A lid is wanted for the box that holds a toy's gear motor, 3,000 a year. Take the box's middle as datum, x forward and y to the left. The side walls, 4 mm MDF centred at y = ±11.5, each send up a tab 8 mm wide at x = 0. The rear wall, centred at x = -13.35, has one 7.8 mm wide at y = 0 that only locates, and the front wall continues upward with its rear face at x = 11.35. Two leads, 1.3 mm thick, rise from motor tags at x = ±8, y = -7.7 and must leave through the lid. Each has an overhand knot about 3.9 mm across, and a child's tug must not reach the solder. The lid goes on last, by hand and without glue. The shop cuts flat board by laser.

A flat plate of 4 mm MDF, cut by laser, does this with no further parts. It measures 26.7 x 27 mm: flush with the sides and the rear, and ending against the front wall, which passes it.

Only the two side tabs hold it. Their notches have crush ribs that take 0.35 mm off the width, so the lid presses on and stays. The notch for the rear tab is a plain 8 mm, because a third tight fit would fight the other two.

The leads pass a round-cornered opening, 11 x 2.8 mm, above and between the tags. Two leads of 1.3 mm lie in it side by side, but a 3.9 mm knot can't follow, so a tug ends at the plate. The opening runs into the notch of the right-hand wall. The leads can therefore be laid in from the side before the lid is pressed down, and the wall's tab then closes it.

CAD program (OpenSCAD, mm):

```openscad
// Torso top.

$fn = 96;

T = 4;  // slots follow the thickness of each batch of board
GRIP = 0.35;  // two crush ribs narrow a slot by this; 0.15 is left when slot and tab are each 0.1 off
RIB_R = 2;
EASE = 0.1;
MOTOR_FIT = 0.2;
TAB = 8;
CASE_W = 22.5;
CASE_T = 18.8;
ROOM_D = CASE_W + MOTOR_FIT;
ROOM_W = CASE_T + MOTOR_FIT;
TORSO_D = ROOM_D + 2 * T;
TORSO_W = ROOM_W + 2 * T;
WIRE_NOTCH_W = 11;  // passes the leads but not their knots
WIRE_NOTCH_H = 2.8;
WIRE_NOTCH_R = 1.3;
SIDE_Y = (ROOM_W + T) / 2;
eps = 0.01;

// A slot for a tab of this width along X, with a crush rib on each flank, open towards +Y.
module ribbed(width, length, grip = GRIP, rib_r = RIB_R, ease = EASE) {
    difference() {
        translate([-(width + ease) / 2, -length / 2])
            square([width + ease, length + eps]);
        for (side = [-1, 1])
            translate([side * (width - grip + 2 * rib_r) / 2, 0])
                circle(rib_r);
    }
}

module wire_notch() {
    translate([-WIRE_NOTCH_W / 2 + WIRE_NOTCH_R, WIRE_NOTCH_R])
        offset(r = WIRE_NOTCH_R)
            square([WIRE_NOTCH_W - 2 * WIRE_NOTCH_R, WIRE_NOTCH_H - 2 * WIRE_NOTCH_R]);
    // opens the notch into the slot below it
    square([TAB + EASE, 2 * eps], center = true);
}

module top() {
    linear_extrude(T, center = true)
        difference() {
            translate([-T / 2, 0])  // ends against the front wall
                square([TORSO_D - T, TORSO_W], center = true);
            for (side = [0, 1])
                mirror([0, side])
                    translate([0, SIDE_Y])
                        ribbed(TAB, T);
            translate([-TORSO_D / 2 - eps, -TAB / 2])
                square([T + eps, TAB]);
            translate([0, -ROOM_W / 2])  // the leads come up here from the motor's tags
                wire_notch();
        }
}

top();
```
